Two 8 mm vacuum hoses hang in a loop below a swinging head and must be held just before they reach their fittings. We want a small holder for their clip, 150 a year.

It sits on the rear face of a steel disc, 160 mm in diameter. Take that face and the disc's centre as datum. The clip's M6 screw belongs 20 mm behind the face and 135 mm below the centre, with its axis level and parallel to the face. The clip must bear on a surface 11 mm to one side of the middle plane, so that the bundle runs in that plane.

A frame turns in front of the disc, so nothing may stand ahead of the rear face. The frame's clamping knobs, 50 mm in diameter, reach back to 31 mm behind that face; their innermost holes lie 120 mm from the centre, the next ones 200 mm. Another plate ends 63 mm below the centre. Holes of 10.2 mm lie on a 66 mm radius, one straight below the centre; keep it clear. Allow for a 50 N tug. Outdoor use.

The load is only a tug on a hose, so a flat tab of 4.76 mm S355, laser-cut and welded on edge, will do. It needs no bend, because the clip's surface is already square to the disc.

The tab starts 70 mm below the centre, which leaves 7 mm to the plate above. Its front edge lies flush with the disc's rear face, clear of the frame's beam but not of every knob. A knob in an innermost hole sweeps from 95 to 145 mm from the centre and strikes the tab, the clip and the hoses. The screw's place is given, so no other shape of tab would help. The frame's designer is therefore asked to leave out the holes at 120 mm and to set an M5 stop screw at 160 mm in the rear face of each arm, to keep the sliding sleeves out. The sleeves are 64 mm long and the screw's head is 8.5 mm wide, so even a loose sleeve pushed against it keeps its knob 171 mm from the centre, 25 mm beyond the tab's end. The tab is drawn for a frame with both changes and mustn't be used on one without them. Knobs at 200 mm pass 29 mm beyond the tab's end. Standing from 11 to 15.8 mm off the middle, it also misses the lowest hole.

The disc ends about 78 mm down at that offset, so the seam is only some 8 mm high on each side. A 50 N sideways tug at the screw gives about 2.8 N m just below it, or 70 MPa on the plate's section.

Below, the tab slants back to a 10 mm radius round the screw. The hole is tapped M6, so the clip needs no nut. The tab is zinc-plated after welding.

The model, in FreeCAD:

```python
"""Hose tab, drawn flat. x points forward, with the disc's rear face at x = 302; y points up from the disc's centre. The clip bears on the face at z = 4.76."""

import math
import FreeCAD as App
import Part
from FreeCAD import Vector

T5 = 4.76
INDEX_X = 302


def sin(degrees):
    return math.sin(math.radians(degrees))


def cos(degrees):
    return math.cos(math.radians(degrees))


def heading(a, b):
    return math.degrees(math.atan2(b[1] - a[1], b[0] - a[0]))


def polar(radius, degrees, centre=(0, 0)):
    return Vector(centre[0] + radius * cos(degrees), centre[1] + radius * sin(degrees), 0)


def round_corner(shape, corner, radius):
    """Round the upright edge at a corner of the outline."""
    middle = corner + Vector(0, 0, T5 / 2)
    edges = [e for e in shape.Edges if e.CenterOfMass.distanceToPoint(middle) < 0.001]
    return shape.makeFillet(radius, edges)


YOKE_CLIP_SCREW = (282, -135)

x, z = YOKE_CLIP_SCREW
eye = Vector(x, z, 0)
eye_r = 10
bend = Vector(INDEX_X, -105, 0)
top = Vector(INDEX_X, -70, 0)
tip = Vector(INDEX_X - 8, -70, 0)

# The sides leave the eye at a tangent
front = heading(eye, bend) - math.degrees(math.acos(eye_r / eye.distanceToPoint(bend)))
rear = heading(eye, tip) + math.degrees(math.acos(eye_r / eye.distanceToPoint(tip)))
front_point = polar(eye_r, front, eye)
rear_point = polar(eye_r, rear, eye)
eye_bottom = polar(eye_r, (front + rear) / 2 + 180, eye)

outline = Part.Wire([
    Part.LineSegment(front_point, bend).toShape(),
    Part.LineSegment(bend, top).toShape(),
    Part.LineSegment(top, tip).toShape(),
    Part.LineSegment(tip, rear_point).toShape(),
    Part.Arc(rear_point, eye_bottom, front_point).toShape(),
])
part = Part.Face(outline).extrude(Vector(0, 0, T5))
part = round_corner(part, bend, 20)
part = round_corner(part, tip, 2)
part = part.cut(Part.makeCylinder(6 / 2, T5 + 2, Vector(x, z, -1)))

result = part
Part.show(result)
```
